A lift's car must tell a switch that it has reached the top. The switch sits low on the mast's rear, while the car's wall is at its front. This part links them.

- Datum: rear face of the mast's head, a 40 mm wide flat; heights from the car's top edge when stowed.
- Car: a 3 mm wall, 69.6 to 72.6 mm in front of the datum face. It lifts this part 3 mm to the stowed height, and may overrun by 5 mm.
- Guides: two shoulder screws on the centre line, 5 mm in diameter with 5 mm under the head, 20 and 130 mm below the car's edge.
- Two mast channels, 53 mm apart, stand in front of the head. Each has a stop screw's head on its inner face, 7 mm in diameter and 4 mm high, one 32 and one 48 mm in front of the datum face. The tops of these heads are 3.2 mm below the car's edge.
- A small adjusting plate is fixed to the rear, with two M4 screws 28 mm apart, 160 mm below the edge.
- It must drop back by itself.
- Damp, dust, vibration. 1,500 a year.

The link has to reach over the mast and down its back, so it is an angle: a nose to the front and a leg behind. I bend it from 4 mm S235. It weighs about 0.36 kg, and that 3.5 N brings it back down without a spring.

The risk is jamming, because the car pushes some 75 mm in front of the guides. The guide screws are 110 mm apart, so it would stick only at a friction above 110 / (2 x 75) = 0.7. The leg is 170 mm long to hold both slots and the adjusting screws.

The slots are 5.3 mm wide and 15.3 mm long. They allow 10 mm of travel, more than the 8 mm that the car can use. At 4 mm thick the plate has 1 mm of play under the screw heads. The nose reaches 8 mm past the wall's inner face, so it can't miss the car. It is 36 mm wide, to pass between the stop screws' heads, which are 53 - 2 x 4 = 45 mm apart. At the leg's full 50 mm it would overlap them by 2.5 mm on each side: at the bottom of its drop the nose is less than 0.1 mm above them, and the play under the guide screws' heads lets it tip onto them. The same play lets the plate turn on the edge of the 40 mm flat, by 1 mm in 20, which swings the nose up to 3 mm sideways at the farther head. A 42 mm nose would have only 1.5 mm on each side for that; 36 mm leaves 4.5 mm. Threads are masked from the powder coat.

The model, in CadQuery:

```python
"""Limit plate. Lifted by the lower car's front wall, which it overlaps by 8; its leg is twice as long as its nose, so it can't cock. Origin in the inside corner, 0.5 behind the head's rear face and level with the car's top edge when stowed; y runs to the rear."""

import cadquery as cq

SIDES = (-1, 1)
BRACKET_T = 4
CAR_Y = 717
CAR_D = 53
CAR_TOP = 888
TRACK_W = 40
TRACK_H = 20
TOP_SPARE = 5  # from the stowed height to the steel stop
MIDDLE_Y = CAR_Y + CAR_D / 2
MAST_Y = MIDDLE_Y + 6.5
BEND_GAP = 0.4  # the head's front lies this far in front of the mast channels' rear faces
MAST_REAR = MAST_Y + TRACK_W / 2 - BEND_GAP
HEAD_REAR = MAST_REAR + TRACK_H
LIMIT_W, LIMIT_NOSE = 50, CAR_Y - 5
NOSE_W = 36  # passes between the stop screws' heads, 45 apart, even when the plate turns in its play
LIMIT_L, LIMIT_LIFT, LIMIT_SPARE, LIMIT_BOLT_ZS = 170, 3, TOP_SPARE + 2, (758, 868)  # rear leg and bolts
ADJUSTER_SCREWS = [(s * 14, 728) for s in SIDES]

t = BRACKET_T
nose = LIMIT_NOSE - 0.5 - HEAD_REAR

plate = (
    cq.Workplane("YZ")
    .polyline([(nose, 0), (nose, t), (t, t), (t, -LIMIT_L), (0, -LIMIT_L), (0, 0)])
    .close()
    .extrude(LIMIT_W / 2, both=True)
    .edges(cq.selectors.NearestToPointSelector((0, 0, 0)))
    .fillet(t)
    .edges(cq.selectors.NearestToPointSelector((0, t, t)))
    .fillet(2 * t)
)

nose_sides = (  # cut away in front of the bend
    cq.Workplane("XY")
    .pushPoints([(s * LIMIT_W / 2, nose) for s in SIDES])
    .rect(LIMIT_W - NOSE_W, -2 * (nose + 2 * t))
    .extrude(2 * t, both=True)
)
slots = (
    cq.Workplane("XZ")
    .pushPoints([(0, z - CAR_TOP + (LIMIT_LIFT - LIMIT_SPARE) / 2) for z in LIMIT_BOLT_ZS])
    .slot2D(LIMIT_LIFT + LIMIT_SPARE + 5.3, 5.3, 90)
    .extrude(-t)
)
screws = (
    cq.Workplane("XZ")
    .pushPoints([(x, z - CAR_TOP) for x, z in ADJUSTER_SCREWS])
    .circle(4 / 2)
    .extrude(-t)
)

result = plate.cut(nose_sides).cut(slots).cut(screws)
```
